The base carries a benchtop dispensing robot and is also its work table, which an operator loads from the front and both sides. Datum: top face, x rearward from the housing's front, y from the centre line, in mm.

- Six M10 levelling studs, lock nuts below: (−346, ±77), (−10, ±210), (122, ±210). They enter 9 mm and must not stand out on top.
- Four posts on top, at x 0 to 120, y ±200 to ±230. M8 threads in their ends: x 15, 45, 75, 105, y ±215.
- Six work rests, 30 mm wide in y at the corners, reaching y ±100. M4 screws, 8 mm engaged: (−356.5, ±78.5), (−343.5, ±91.5), (−166.5, ±91.5), (−153.5, ±78.5), and y 0 at x −356.5, −343.5, −166.5, −153.5.
- Relay, M4: (88, 21.2), (88, 68.8). Earth screws, M4: (85, 180), (70, 152), (100, 180).
- The posts bring up to 40 N m, tipping forward.
- Indoors; low mass helps, as the robot is carried.
- 200 a year.

The plate has to join feet, posts and rests in one flat piece, and leave room for hands beside the work. I mill it from 10 mm aluminium 6061. That thickness gives the M10 studs their 9 mm of thread and the M4 screws their 8 mm.

The outline is a T. A tongue 200 mm wide just carries the rests, and from x −110 to −30 it widens to 460 mm for the posts. The inner corners have 10 mm radii, the outer ones 5 mm.

Three pockets in the underside, 5 mm deep, take out about 0.8 kg. They stay clear of every thread, so each one has the full 10 mm. The posts' screws pass through 9 mm holes from below. All threads go right through, which lets chips fall out in tapping.

The part in build123d (millimetres):

```python
"""Base plate."""

import math
from dataclasses import dataclass, replace
from build123d import *

UP = (0, 0, 1)
DOWN = (0, 0, -1)
REAR = (1, 0, 0)
FAR = (0, 1, 0)
NEAR = (0, -1, 0)
BELOW = (Align.CENTER, Align.CENTER, Align.MAX)
BOTH = (-1, 1)


def frame(origin, z_dir=UP, x_dir=None):
    """A place whose z axis points along z_dir."""
    return Plane(origin, x_dir or (REAR if z_dir[2] else UP), z_dir).location


def facing(way, points):
    return [frame(point, way) for point in points]


@dataclass(frozen=True)
class Screws:
    """A pattern of like screws. Each place lies under a head; the thread that takes it begins at grip below."""
    standard: str
    m: int
    length: float
    grip: float
    places: list

    def at(self, *frames):
        return replace(self, places=[f * place for f in frames for place in self.places])

    def within(self, piece):
        return self.at(piece.inverse())


CAP = "ISO4762"
PAN = "ISO7045"
PITCH = {3: 0.5, 4: 0.7, 5: 0.8, 8: 1.25, 10: 1.5, 14: 1}
TAP_DRILL = {3: 2.5, 4: 3.3, 5: 4.2, 8: 6.8, 10: 8.5, 14: 13}
CLEARANCE = {3: 3.4, 4: 4.5, 5: 5.5, 8: 9}
COUNTERBORE = {3: 6.2, 4: 7.6, 5: 9.5}
TOOTHED = {4: (8, 4.3, 0.5), 8: (15, 8.4, 0.8)}  # DIN 6798 A: outside, bore, thick
TABLE_Z, BASE_T = 50, 10
TONGUE_FRONT, TONGUE_ROOT, TONGUE_W = -370, -110, 200
WING_FRONT, BASE_REAR, BASE_CORNER = -30, 140, 5
HOUSING_L = 460
FEET = [(x, side * y) for x, y in ((-346, 77), (-10, 210), (122, 210)) for side in BOTH]
BASE_POCKETS, BASE_POCKET_DEEP = [(-255, 130, 160), (-75, 110, 160), (32, 64, 360)], 5  # in the underside: x, long, wide
CELL = 30
UPRIGHT_Y = (HOUSING_L - CELL) / 2
SLOT_X = [CELL * (k + 0.5) for k in range(4)]
FIXTURE_X = -255
NEST_L = 191
REST = 30
REST_POCKET = 15.5
REST_SCREW = 6.5
REST_X, REST_Y = NEST_L / 2 + REST / 2 - REST_POCKET, (TONGUE_W - REST) / 2
RELAY_FOOT = 3
RELAY_HOLES = 47.6
TAG_T = 0.8
EARTH_STACK = TOOTHED[4][2] + TAG_T
BASE_AT = Pos(0, 0, TABLE_Z)
CORNER_RESTS_AT = [Pos(FIXTURE_X + a * REST_X, b * REST_Y, TABLE_Z) * Rot(0, 0, 90 * k) for k, (a, b) in enumerate(((-1, -1), (1, -1), (1, 1), (-1, 1)))]
MIDDLE_RESTS_AT = [Pos(FIXTURE_X + a * REST_X, 0, TABLE_Z) * Rot(0, 0, 90 + 90 * a) for a in BOTH]
RELAY_AT = Pos(88, 45, TABLE_Z) * Rot(0, 0, 90)
EARTHS_AT = [frame((x, y, TABLE_Z), UP, way) for x, y, way in ((85, 180, NEAR), (70, 152, FAR), (100, 180, NEAR))]  # inlet, supply, rear panel
CORNER_REST_SCREWS = Screws(CAP, 4, 16, 8, facing(UP, [(side * REST_SCREW, -side * REST_SCREW, 8) for side in BOTH]))
MIDDLE_REST_SCREWS = Screws(CAP, 4, 16, 8, facing(UP, [(side * REST_SCREW, 0, 8) for side in BOTH]))
RELAY_SCREWS = Screws(PAN, 4, 8, RELAY_FOOT, facing(UP, [(side * RELAY_HOLES / 2, 0, RELAY_FOOT) for side in BOTH]))
EARTH_SCREW = Screws(PAN, 4, 8, EARTH_STACK, [Pos(0, 0, EARTH_STACK)])
BASE_SCREWS = Screws(CAP, 8, 25, BASE_T + TOOTHED[8][2], facing(DOWN, [(x, side * UPRIGHT_Y, TABLE_Z - BASE_T - TOOTHED[8][2]) for side in BOTH for x in SLOT_X]))


def drill(places, d, depth, start=0):
    with Locations(*[place * Pos(0, 0, -start) for place in places]):
        Cylinder(d / 2, depth, align=BELOW, mode=Mode.SUBTRACT)


def thread(places, m, engaged, start=0):
    """A blind thread, with room for the tap's lead and the chips."""
    depth = math.ceil(2 * (engaged + 1.6 * PITCH[m])) / 2
    drill(places, m, depth, start)
    drill(places, TAP_DRILL[m], depth + 2 * PITCH[m], start)


def tapped(screws, through=0):
    if through:
        drill(screws.places, screws.m, through, screws.grip)
    else:
        thread(screws.places, screws.m, screws.length - screws.grip, screws.grip)


def clearance(screws, sink=0, extra=0):
    drill(screws.places, CLEARANCE[screws.m] + extra, screws.grip)
    if sink:
        drill(screws.places, COUNTERBORE[screws.m], sink, -sink)


def rounded(place, length, width, radius):
    with BuildSketch(Plane(place)) as outline:
        RectangleRounded(length, width, radius)
    return outline.sketch


def pocket(place, length, width, radius, depth):
    extrude(rounded(place, length, width, radius), -depth, mode=Mode.SUBTRACT)


FOOT_M = 10  # thread diameter, M

half = [(TONGUE_FRONT, TONGUE_W / 2), (TONGUE_ROOT, TONGUE_W / 2), (WING_FRONT, HOUSING_L / 2), (BASE_REAR, HOUSING_L / 2)]
with BuildPart() as plate:
    with BuildSketch() as outline:
        Polygon(*[(x, -y) for x, y in half], *half[::-1], align=None)
        roots = outline.vertices().group_by(Axis.X)[1]
        fillet(outline.vertices() - roots, BASE_CORNER)
        fillet([outline.vertices().sort_by_distance(root)[0] for root in roots], 2 * BASE_CORNER)
    extrude(amount=-BASE_T)
    drill([Pos(*foot) for foot in FEET], FOOT_M, BASE_T)
    for x, length, width in BASE_POCKETS:
        pocket(frame((x, 0, -BASE_T), DOWN), length, width, 10, BASE_POCKET_DEEP)
    clearance(BASE_SCREWS.within(BASE_AT))
    for screws in (CORNER_REST_SCREWS.at(*CORNER_RESTS_AT), MIDDLE_REST_SCREWS.at(*MIDDLE_RESTS_AT), RELAY_SCREWS.at(RELAY_AT), EARTH_SCREW.at(*EARTHS_AT)):
        tapped(screws.within(BASE_AT), BASE_T)

result = plate.part
```
